The open end of a brake's bleed nipple must be kept free of mud and salt water between services.

Nipple, with heights from the top of its hexagon:
- neck of 5 mm diameter up to 2 mm;
- barb of 6 mm diameter from 2 to 3 mm;
- then a taper to 5 mm at the end, 6.5 mm up, where a 2.5 mm hole opens.

The hexagon is 12 mm across flats. The part we need pushes on and pulls off by hand, over and over, and must not shake off on the road. It holds no pressure but meets traces of glycol brake fluid, water, salt and warmth from the caliper. There is free room above and around the nipple. Make 20,000 a year.

Pushing on by hand and holding without a fastener suggest a rubber cap that snaps over the barb. EPDM stands glycol fluid and weather. It is moulded on a core pin shaped like the nipple.

The inside follows the barb and the taper. Below the barb a lip closes to 4.7 mm on the 5 mm neck, so it is pressed by 0.15 mm a side and keeps water out. To come off, the lip stretches over the 6 mm barb by 6 / 4.7, or 28%, which rubber takes easily, both from the nipple and from the mould's core.

The wall is 1.2 mm over the end, which makes the cap 7.4 mm long. The outside is 8.4 mm across at the foot and narrows to 7.4 mm at the top, which leaves a wall of 1.0 to 1.1 mm at the barb. It stops 0.3 mm above the hexagon, so the lip seats in the neck before the cap can touch. The outer edges are rounded.

There is no tether, so a cap that is put down can be lost.

The part in CadQuery (millimetres):

```python
"""Bleed cap. Its lip snaps into the nipple's neck.

z runs from the bleed screw's inner tip, so the top of the hexagon is at z = 21.
"""

import cadquery as cq

BLEED_HEX = (17, 21)
NIPPLE_NECK, NIPPLE_D, NIPPLE_L, CAP_WALL, CAP_LIP_D = (5, 2), 6, 6.5, 1.2, 4.7

BLEED_END = BLEED_HEX[1] + NIPPLE_L
NIPPLE = [(NIPPLE_NECK[0] / 2, BLEED_HEX[1]), (NIPPLE_NECK[0] / 2, BLEED_HEX[1] + NIPPLE_NECK[1]), (NIPPLE_D / 2, BLEED_HEX[1] + NIPPLE_NECK[1]),
          (NIPPLE_D / 2, BLEED_HEX[1] + NIPPLE_NECK[1] + 1), (NIPPLE_NECK[0] / 2, BLEED_END)]

r, low, top = NIPPLE_D / 2 + CAP_WALL, BLEED_HEX[1] + 0.3, BLEED_END + CAP_WALL

result = (
    cq.Workplane("XZ")
    .polyline([(CAP_LIP_D / 2, low), (CAP_LIP_D / 2, NIPPLE[1][1]), *NIPPLE[2:], (0, BLEED_END), (0, top), (r - 0.5, top), (r, low)])
    .close()
    .revolve(360, (0, 0, 0), (0, 1, 0))
    .faces(">Z").edges().fillet(0.8)
    .faces("<Z").edges(cq.selectors.RadiusNthSelector(-1)).fillet(0.4)
)
```
